A servo, output down, steers two wheels of a robot through two rods. The part on its output disc moves both rods.

Datum: the servo's axis; x across the robot, y toward a fixed wall.
- Servo disc: 26 mm in diameter, four M3 threads on an 18 mm circle.
- Rod joints, with the wheels straight: (±9, -26), each held by an M4 screw from below.
- The wall's face is at y = 16.
- The servo turns ±42° and gives 4 N m at its peak. If one wheel jams, one rod takes it all: up to 365 N at full lock, where its lever is shortest.
- When the servo is dead, a wheel can be pushed over. The linkage must then stop within 2° beyond its working range.
- An angle sensor's 6 mm D-shaped shaft comes up on the axis and must turn with the part.

Two a year, inside a closed housing.

The rod's lever is 26 mm with the wheels straight but only about 11 mm at full lock, where 4 N m puts 365 N on one rod. A flat plate 4 mm thick carries that, and 7075-T6 gives strong M4 threads in so little depth. It is laser-cut, then drilled and tapped in a jig.

The wall can serve as the end stop, so no extra piece is needed. Two wings, 8 mm wide with round ends, reach sideways. At 43.5° the leading one meets the wall, 20 mm to the side of the axis. That is 1.5° past the working range. Stopping 4 N m there takes 4 / 0.020 = 200 N. Over about 10 mm of free wing, with a modulus of 43 mm³, that is about 47 MPa.

Four 3.4 mm holes match the servo disc. The D-shaped opening in the middle is 6.2 mm across, so the sensor's shaft slips in; a little silicone takes up its play.

CAD program (build123d, mm):

```python
"""Steering crank."""

import math
from collections import namedtuple
from functools import cache
from build123d import *

THIN_PLATE = 4
MOUTH = 0.3
PITCH = {2.5: 0.45, 3: 0.5, 4: 0.7, 5: 0.8, 6: 1, 10: 1.5, 12: 1, 16: 1.5}
CLEAR = {2.5: 2.9, 3: 3.4, 4: 4.5, 5: 5.5}
BACK_Y = 80
ARM_PIN = (-8, 38)
STEER_Y = 64
CRANK_PIN_X = 9
CRANK_CIRCLE = 18
STEER_STOP, STEER_STOP_X, CRANK_WING = 43.5, 20, 8  # the crank's angle when a wing meets the wall, where it meets it, and the wing's width
Z = Vector(0, 0, 1)
BOTH = (1, -1)
UP = (Align.CENTER, Align.CENTER, Align.MIN)
Bore = namedtuple("Bore", "kind d at along depth thread")


def drilled(d, at, along, depth):
    return Bore("drill", d, Vector(at), Vector(along), depth, None)


def tapped(d, at, along, depth):
    return Bore("tap", d, Vector(at), Vector(along), depth, None)


def core_of(d):
    return round(d - PITCH[d], 2)


def bore_out(holes):
    for hole in holes:
        with Locations(Plane(hole.at, z_dir=hole.along).location):
            Cylinder(hole.d / 2, hole.thread or hole.depth, align=UP, mode=Mode.SUBTRACT)
            if hole.kind in ("ream", "blind"):
                Cone(hole.d / 2 + MOUTH, hole.d / 2, MOUTH, align=UP, mode=Mode.SUBTRACT)
            if hole.kind == "blind":
                with Locations((0, 0, hole.depth)):
                    Cone(hole.d / 2, 0, hole.d / 2 / math.tan(math.radians(59)), align=UP, mode=Mode.SUBTRACT)
            if hole.kind == "ream":
                with Locations((0, 0, hole.depth - MOUTH)):
                    Cone(hole.d / 2, hole.d / 2 + MOUTH, MOUTH, align=UP, mode=Mode.SUBTRACT)
            if hole.thread:
                r = core_of(hole.d) / 2
                Cylinder(r, hole.depth, align=UP, mode=Mode.SUBTRACT)
                with Locations((0, 0, hole.depth)):
                    Cone(r, 0, r / math.tan(math.radians(59)), align=UP, mode=Mode.SUBTRACT)


def on_circle(d, count=4, start=45):
    return [(d / 2 * math.cos(a), d / 2 * math.sin(a)) for a in (math.radians(start + 360 * k / count) for k in range(count))]


def mirrored(half):
    return [*half, *((-x, *rest) for x, *rest in half[::-1])]


def outline(points, mode=Mode.ADD):
    """A closed outline in the open sketch; a third number is that corner's radius."""
    face = Face(Wire.make_polygon([p[:2] for p in points]))
    for x, y, *radius in points:
        if radius and radius[0]:
            face = face.fillet_2d(radius[0], [face.vertices().sort_by_distance((x, y, 0))[0]])
    add(face, mode=mode)


def steering_crank_holes():
    return [*(tapped(4, (s * CRANK_PIN_X, ARM_PIN[1] - STEER_Y, 0), Z, THIN_PLATE) for s in BOTH), *(drilled(CLEAR[3], (x, y, 0), Z, THIN_PLATE) for x, y in on_circle(CRANK_CIRCLE))]


@cache
def make_steering_crank():
    """Its two wings meet the wall and end the steering 1.5 degrees past its working range."""
    wing = Vector(STEER_STOP_X, BACK_Y - STEER_Y - CRANK_WING / 2).rotate(Axis.Z, -STEER_STOP)
    with BuildPart() as crank:
        with BuildSketch() as blank:
            outline(mirrored([(CRANK_PIN_X + 6, ARM_PIN[1] - STEER_Y - 6, 6), (12, 12, 8)]))
            with Locations((0, wing.Y)):
                SlotCenterToCenter(2 * wing.X, CRANK_WING)
            fillet(blank.vertices().sort_by_distance((0, wing.Y, 0))[:4], 2)
            with BuildSketch(mode=Mode.PRIVATE) as socket:  # takes the angle sensor's 6 mm D shaft
                Circle(3.1)
                with Locations((0, 3.6)):
                    Rectangle(8, 4, mode=Mode.SUBTRACT)
            add(socket.sketch, mode=Mode.SUBTRACT)
        extrude(amount=THIN_PLATE)
        bore_out(steering_crank_holes())
    return crank.part


result = make_steering_crank()
```
